In a pump head, this part ties a small stepper motor to two guide rods and takes the thrust between them, 84 N upward when the motor stalls. The rods' upper ends are the datum: 5 mm across with M3 threads, 11 mm either side of the axis, and a crosshead strikes at that level from below. The motor above has a 28 mm square face, a centring collar of 22 × 2 mm, four M2.5 holes 4.5 mm deep on a 23 mm square, and a 6 mm screw through its middle. A circuit board's 10 mm wide tongue, 10 mm behind the axis, rises 1.6 mm above the datum and needs support from in front; the housing leaves 37 mm across and 39 mm on the diagonals, and the motor's 2 W may warm everything to 60 °C. Yearly need: 3,000.

The rods stand exactly under the edge of the motor's collar, so their screws must disappear beneath the motor. That calls for pockets at several depths, milled in aluminium, which also spreads the motor's heat.

The plate is 32 × 29 × 5 mm. Through 5 mm, an M2.5 × 8 screw from below still reaches 3 mm into the motor. Sharp corners would measure 43 mm across; a 6 mm radius brings that to 38 mm, inside the housing.

A 22.1 mm recess, 2.1 mm deep, centres the motor. Two 8 mm pockets of the same depth, countersunk for M3, take the rod screws' heads. This leaves 2.9 mm of metal on the line through the rods, where the bending is worst: 42 N × 11.5 mm / 14.8 mm³ = 33 MPa, far below the alloy's yield.

An 8 mm hole clears the drive screw. At the rear, a rebate 16 mm wide and 2 mm deep supports the board's tongue.

The part in OpenSCAD (millimetres):

```openscad
// Motor plate.

$fn = 96;

ROD_X = 11;
PLATE_W = 32;
PLATE_D = 29;
PLATE_T = 5;
PLATE_R = 6;
PLATE_HOLE_D = 8;
RECESS = 2.1;
REBATE_W = 16;
REBATE_DEPTH = 2;
MOTOR_HOLES = 23;
MOTOR_PILOT = 22;
HEAD_BOARD_Y = 10;

SCREW_R = 1.7;
SCREW_HEAD_R = 3.36;
eps = 0.01;

module rounded_rectangle(w, d, r) {
    offset(r = r) square([w - 2 * r, d - 2 * r], center = true);
}

module through_hole(r) {
    translate([0, 0, -eps]) cylinder(h = PLATE_T + 2 * eps, r = r);
}

module recess(r) {
    translate([0, 0, PLATE_T - RECESS]) cylinder(h = RECESS + eps, r = r);
}

// 90 degree countersink in the floor of the recess
module countersunk_hole() {
    through_hole(SCREW_R);
    translate([0, 0, PLATE_T - RECESS - SCREW_HEAD_R])
        cylinder(h = SCREW_HEAD_R + eps, r1 = 0, r2 = SCREW_HEAD_R + eps);
}

difference() {
    linear_extrude(PLATE_T) rounded_rectangle(PLATE_W, PLATE_D, PLATE_R);

    through_hole(PLATE_HOLE_D / 2);
    recess(MOTOR_PILOT / 2 + 0.05);

    for (x = [-1, 1], y = [-1, 1])
        translate([x * MOTOR_HOLES / 2, y * MOTOR_HOLES / 2, 0])
            through_hole(1.4);

    for (x = [-ROD_X, ROD_X])
        translate([x, 0, 0]) {
            recess(PLATE_HOLE_D / 2);
            countersunk_hole();
        }

    // the board's tongue bears on this rebate
    translate([0, HEAD_BOARD_Y + 5, -eps])
        linear_extrude(REBATE_DEPTH + eps)
            rounded_rectangle(REBATE_W, 10, 2);
}
```
